Design the piston of a spring-assisted gripper cylinder, 95 mm bore, 300 a year. Heights start at the lower stop, with the piston resting on it.

- Below: the stop is the floor of a 26 mm recess. Round it stands an island 55.4 mm across, up to 7.4; then a spring groove out to 76 mm; then a rim up to 13.7.
- Spring: 74 mm outside, 58 inside, upper end at 24.9, pushing 2,270 N.
- Rod: 17.95 mm, lower face at 15.2. An M8 cap screw clamps it from below; its head, 13 mm across and 8 high, bears at 8.2.
- Above: roof at 44.7, with a 30 mm collar hanging down to 36.2. The collar is the upper stop, after 16.05 of travel.
- A ring magnet, 92 × 86 × 3 mm, rides on top for a sensor outside the bore.
- Air: 7 bar on either side.

Everything round the piston is concentric, so I turn it from both ends, the spring groove included, and mill nothing. I use 7075, hard anodised so that its lands can run directly in the bore.

The underside follows the parts below it. A 24 mm boss meets the lower stop and hides the screw head. A ring-shaped cup takes the spring's upper end, 10.7 mm above the skirt, which saves that much height. On top, a 32 mm recess swallows the collar, and its floor is the upper stop.

Between screw head and rod there is a 7 mm floor. Over the spring 3.5 mm remains. With 7 bar below, about 5,460 N crosses that ring at its inner edge, 31 N per mm. With both edges held stiff, that bends it at 31 × 5.2 × 6 / 3.5² = 79 MPa.

The rim is 94.9 mm in diameter, with a 4 mm groove for a 3 mm O-ring squeezed by 13%. A shoulder above it centres the magnet. As a full ring, the magnet reads the same at any angle.

CAD program (CadQuery, mm):

```python
"""Piston, resting on its lower stop. That stop, the brief's zero, lies at z = 38.8 here."""

from math import radians, tan
import cadquery as cq

ENTRY = 0.5  # lead-in chamfers
STROKE = 13
SLOPE = 39  # degrees between the piston's axis and the faces of the wedge that turns its travel into the jaws' 13 mm stroke
RATIO = tan(radians(SLOPE))
TRAVEL = round(STROKE / RATIO, 2)
ROD_D = 18
COLLAR_R, COLLAR_Z = 15, 75  # hangs from the roof: it guides the rod and stops the piston
PISTON_R, SKIRT_Z, LAND_Z, CROWN_Z = 47.45, 53, 63, 67.2
PISTON_RING_Z, PISTON_RING_W, PISTON_RING_R = 58, 4, 44.9  # groove for an O-ring 89.5 x 3, squeezed 13%
STOP_R, STOP_Z = COLLAR_R + 1, COLLAR_Z - TRAVEL
BOSS_R, BOSS_Z, GUIDE_R, GUIDE_Z, CUP_R, CUP_Z = 12, 38.8, 28.3, 47, 38.7, 63.7
HEAD_R = 7
HEAD_Z = 47
ROD_Z = 54
ROD_BORE = 8.5
MAGNET_BORE = 86


def turned(profile):
    """A solid of revolution about z through (r, z)."""
    return cq.Workplane("XZ").polyline(profile).close().revolve(360, (0, 0, 0), (0, 1, 0))


MAGNET_SEAT_R = MAGNET_BORE / 2 - 0.05

low, high, rod = PISTON_RING_Z - PISTON_RING_W / 2, PISTON_RING_Z + PISTON_RING_W / 2, ROD_D / 2
piston = turned([(ROD_BORE / 2, HEAD_Z), (HEAD_R, HEAD_Z), (HEAD_R, BOSS_Z), (BOSS_R, BOSS_Z), (BOSS_R, GUIDE_Z), (GUIDE_R - 1, GUIDE_Z), (GUIDE_R, GUIDE_Z + 1),
                 (GUIDE_R, CUP_Z), (CUP_R, CUP_Z), (CUP_R, SKIRT_Z), (PISTON_R - ENTRY, SKIRT_Z), (PISTON_R, SKIRT_Z + ENTRY), (PISTON_R, low), (PISTON_RING_R, low),
                 (PISTON_RING_R, high), (PISTON_R, high), (PISTON_R, LAND_Z - ENTRY), (PISTON_R - ENTRY, LAND_Z), (MAGNET_SEAT_R, LAND_Z), (MAGNET_SEAT_R, CROWN_Z - ENTRY),
                 (MAGNET_SEAT_R - ENTRY, CROWN_Z), (STOP_R, CROWN_Z), (STOP_R, STOP_Z), (rod + ENTRY, STOP_Z), (rod, STOP_Z - 1), (rod, ROD_Z), (ROD_BORE / 2, ROD_Z)])

result = piston
```
